Greased gears and carbon brushes run directly above mains equipment in a headstock. This part catches what they drop. Datum: the spindle's axis at the rear face of an inner plate; x across, y back, z up.
- Gears: between y = 6 and 30, from x = −104 to 156, down to z = −104.
- Brushes: between y = 75 and 107, within the same width.
- A brush bracket crosses above at z = −121. Its foot, 100 mm wide, has its rear face at y = 3 and takes two M4 screws at x = ±20, z = −138. Nothing else holds the bracket.
- Power supply below: top at z = −137, left of x = −54, with its terminals at the top. Its mounting plate, 1.5 mm thick, lies on the inner plate and rises to z = −122 between x = −147 and −77. A screw head on it at x = −112, z = −130 is 8 mm wide and reaches y = 3.7.
- Rear panel: inner face at y = 145.
- Load: dust and grease only. It must come out for cleaning.
- 200 a year.

Grease and conductive dust must stay on the tray, so its outline follows what is above: x from −105 to 170 covers both gears, and 140 mm of depth covers the brushes too.

I make it from 1.5 mm galvanised sheet, laser-cut and bent, which needs no paint. The floor lies at z = −126, under the bracket and about 11 mm over the power supply. Lips 14 mm high on both sides, at the back and at the front hold the dirt. They pass 8 mm under the gears. The front lips start at x = ±53, on both sides of the flange; without them dirt would run off the front edge, on the left onto the power supply.

The back and front lips stop 3.5 mm short of the side lips, because any closer than about 3 mm their relief cuts would run into the side lips' bends. A bead of polyurethane sealant closes each corner, with the 1.5 mm relief cut in its floor. The same sealant fills the slot that the relief cuts leave in the floor on each side of the flange, 3 mm wide and 4.5 mm long. Silicone won't do, as its vapour wears carbon brushes.

Between the front lips there is no room for another: the bracket crosses 3.5 mm above the floor. The bracket's foot shuts that edge while the tray is in place, but not once it is out, so the tray must be drawn out level.

At the front, a flange 100 mm wide and 24 mm long bends down over the bracket's foot. The foot's two screws alone hold the bracket: if they held the tray too, taking it out would set the bracket loose, brushes and all. So two 9 mm holes in the flange pass over the 7 mm screw heads, and the tray has two M4 × 12 screws of its own at x = ±40, z = −138, through the foot into the inner plate. For these I ask the bracket's designer for two 4.5 mm holes in the foot, and the inner plate's designer for two M4 threads. The flange ends at x = ±50 and so misses the power supply.

The front edge stands 3 mm off the inner plate. Beside the foot, a little dust could pass there, and on the left it would land on the power supply, close to its terminals. The front lips keep back what lies on the tray, but not what falls into the 3 mm gap. So they carry a glued strip of nitrile foam on their front faces, 5 mm thick, from z = −121 to −113 and from x = ±53 out to the tray's sides. Squeezed to 3 mm against the inner plate, just above the power supply's mounting plate, it shuts the gap. Only 3 mm on each side of the foot stays open, and on the left that lies just clear of the power supply.

The model below is the bent sheet alone, without sealant and foam.

CAD program (build123d, mm):

```python
"""Dust tray. It keeps brush dust and gear grease off the mains parts underneath.

The origin is the spindle's axis at the headstock's front face: y here is the brief's y plus 255.
"""

from build123d import *

UP = (0, 0, 1)
DOWN = (0, 0, -1)
RIGHT = (1, 0, 0)
BACK = (0, 1, 0)
FRONT = (0, -1, 0)
SIDES = (-1, 1)
CLEAR = {3: 3.4, 4: 4.5, 5: 5.5, 6: 6.6, 8: 9, 10: 11, 12: 13.5}
SHEET_T = 1.5
SHELF_T = 3
HEAD_L = 400
FRONT_T = 8
BULKHEAD_Y = 247
BRUSH_FOOT_Z = -138
BRUSH_SCREW_X = 20
BRUSH_FOOT_W = 100
DUST_TRAY_X, DUST_TRAY_Z, DUST_TRAY_LIP = (-105, 170), -126, 14
LIP_START, LIP_IN = 53, 5  # front lips start beside the flange; front and back lips end this far inside the tray's sides, clear of their bends
DUST_TRAY_SCREW_X, HEAD_HOLE = 40, 9  # the tray's own screws, and holes that pass over the heads of the bracket's


def at(x=0, y=0, z=0, up=UP, along=None):
    """A place whose z axis points along up and whose x axis along along."""
    return Plane((x, y, z), x_dir=along or (BACK if abs(up[0]) == 1 else RIGHT), z_dir=up).location


def outline(points, plane=Plane.XY):
    with BuildSketch(plane) as sketch:
        Polygon(*points, align=None)
    return sketch.sketch


def holes(diameter, places, depth=None):
    with Locations(*places):
        Hole(diameter / 2, depth)


def folded(points, thickness, plane):
    """Section of bent sheet: one face follows the points, the metal lies to its left, the inside radius is one thickness."""
    line = [Vector(p) for p in points]
    ways = [(b - a).normalized() for a, b in zip(line, line[1:])]
    lefts = [Vector(-w.Y, w.X) for w in ways]
    mitres = [lefts[0], *[(a + b) / (1 + a.dot(b)) for a, b in zip(lefts, lefts[1:])], lefts[-1]]
    other = [p + m * thickness for p, m in zip(line, mitres)]
    with BuildSketch(plane) as sketch:
        Polygon(*line, *reversed(other), align=None)
        for k in range(1, len(line) - 1):
            outer, inner = (line[k], other[k]) if ways[k - 1].cross(ways[k]).Z > 0 else (other[k], line[k])
            fillet(sketch.vertices().sort_by_distance(inner)[0], thickness)
            fillet(sketch.vertices().sort_by_distance(outer)[0], 2 * thickness)
    return sketch.sketch


def flange(edge, outward, inward, width, leg, thickness, relief=True):
    """A flange bent square at a point of a sheet's outer edge, flush with that edge, between two reliefs."""
    plane = Plane(edge, x_dir=outward, z_dir=Vector(outward).cross(Vector(inward)))
    root, notch = 3 * thickness, width / 2 + thickness * relief
    extrude(outline([(-root, 0), (0, 0), (0, thickness), (-root, thickness)], plane), notch, both=True, mode=Mode.SUBTRACT)
    extrude(folded([(-root, 0), (0, 0), (0, leg)], thickness, plane), width / 2, both=True)


(left, right), floor, front, back = DUST_TRAY_X, DUST_TRAY_Z, BULKHEAD_Y + FRONT_T + SHELF_T, HEAD_L - 2
with BuildPart() as tray:
    section = [(left, floor + DUST_TRAY_LIP), (left, floor), (right, floor), (right, floor + DUST_TRAY_LIP)]
    extrude(folded(section, SHEET_T, Plane.XZ.offset(-back)), back - front)
    # After bending, sealant closes the corners and the slots beside the front flange, and foam is glued on the front lips
    flange(((left + right) / 2, back, floor), BACK, UP, right - left - 2 * LIP_IN, DUST_TRAY_LIP, SHEET_T)
    for start, end in ((left + LIP_IN, -LIP_START), (LIP_START, right - LIP_IN)):
        flange(((start + end) / 2, front, floor), FRONT, UP, end - start, DUST_TRAY_LIP, SHEET_T)
    flange((0, front, floor + SHEET_T), FRONT, DOWN, BRUSH_FOOT_W, 24, SHEET_T)
    holes(HEAD_HOLE, [at(s * BRUSH_SCREW_X, front, BRUSH_FOOT_Z, FRONT) for s in SIDES], SHEET_T)
    holes(CLEAR[4], [at(s * DUST_TRAY_SCREW_X, front, BRUSH_FOOT_Z, FRONT) for s in SIDES], SHEET_T)

result = tray.part
```
